A robot's screen mast must come off its deck by two screws from above, with nothing else removed. Under each half of the mast's foot goes one connecting piece.

x runs outward from the mast's centre line. y = 0 is the line on which all the screws lie; +y is rearward.
- Above: the mast's foot plate, 5 mm thick. The mast has M6 threads at x = 36 and 82 mm. The foot has a 15 mm hole at x = 129 mm for the M8 screw's head.
- Below: a steel pad, 15 mm under the foot plate, from x = 100 to 140 mm and y = −10 to +20 mm, with an M8 thread at x = 129 mm. Elsewhere there are 10 mm more beneath.
- Room: a connector's body ends at x = 22 mm, and its ear, 3 mm thick at the bottom of that space, at x = 34 mm. Ribs begin at y = 20 mm, and a cover lies at y = −14 mm.
- Load: 100 N on the mast, 885 mm above the pad, shared by two pieces.
- 1,600 a year.

Each piece ties two M6 screws in the mast to one M8 screw in the deck. The 15 mm between foot and pad sets its height, so a length of flat steel bar fits: S235, 30 × 15 mm, sawn to 116 mm, drilled and zinc plated.

It reaches from x = 24 to 140 mm. That covers the pad, keeps 2 mm off the connector's body and stays inside the room in front and behind.

The M6 screws enter from below through 6.6 mm holes and are tightened on the bench. Their heads, 6 mm high, hang in the space beside the pad, the inner one 1 mm above the connector's ear. The M8 screw goes through a 9 mm hole, with its head on the block itself, so the foot plate isn't clamped by it.

A fore-and-aft push twists each block with 100 × 885 / 2 = 44 N·m. Between the screws that makes about 27 MPa of shear. Pushed forward, the mast levers on the pad's edge, 10 mm from the screw, and pulls each M8 with 4.4 kN. A tightened M8 holds that.

CAD program (CadQuery, mm):

```python
"""Column block. The origin is its centre, at x = 82 and y = 4 in the brief, halfway up.

PORT_Y and FOOT_BACK count from the robot's middle: y = -328 there is the brief's y = 0.
"""

import cadquery as cq

CLEAR = {3: 3.4, 4: 4.5, 5: 5.5, 6: 6.6, 8: 9, 10: 11}


def pair(x, y=0):
    return [(-x, y), (x, y)]


PORT_Y = -328
PORT_X, PORT_PITCH = 59, 46
PORTS = pair(PORT_X - PORT_PITCH // 2, PORT_Y) + pair(PORT_X + PORT_PITCH // 2, PORT_Y)
FOOT_BACK = -309
FOOT_SCREWS = pair(129, PORT_Y)
COLUMN_BLOCK, COLUMN_BLOCK_X = (116, 30, 15), 82  # screwed to the column under its foot

COLUMN_BLOCK_Y = FOOT_BACK - COLUMN_BLOCK[1] / 2
BLOCK_HOLES = [(x - COLUMN_BLOCK_X, y - COLUMN_BLOCK_Y) for x, y in PORTS if x > 0]
BLOCK_BOLT = (FOOT_SCREWS[1][0] - COLUMN_BLOCK_X, PORT_Y - COLUMN_BLOCK_Y)

result = (
    cq.Workplane("XY")
    .box(*COLUMN_BLOCK)
    .faces(">Z")
    .workplane(origin=(0, 0, 0))
    .pushPoints(BLOCK_HOLES)
    .hole(CLEAR[6])
    .pushPoints([BLOCK_BOLT])
    .hole(CLEAR[8])
)
```
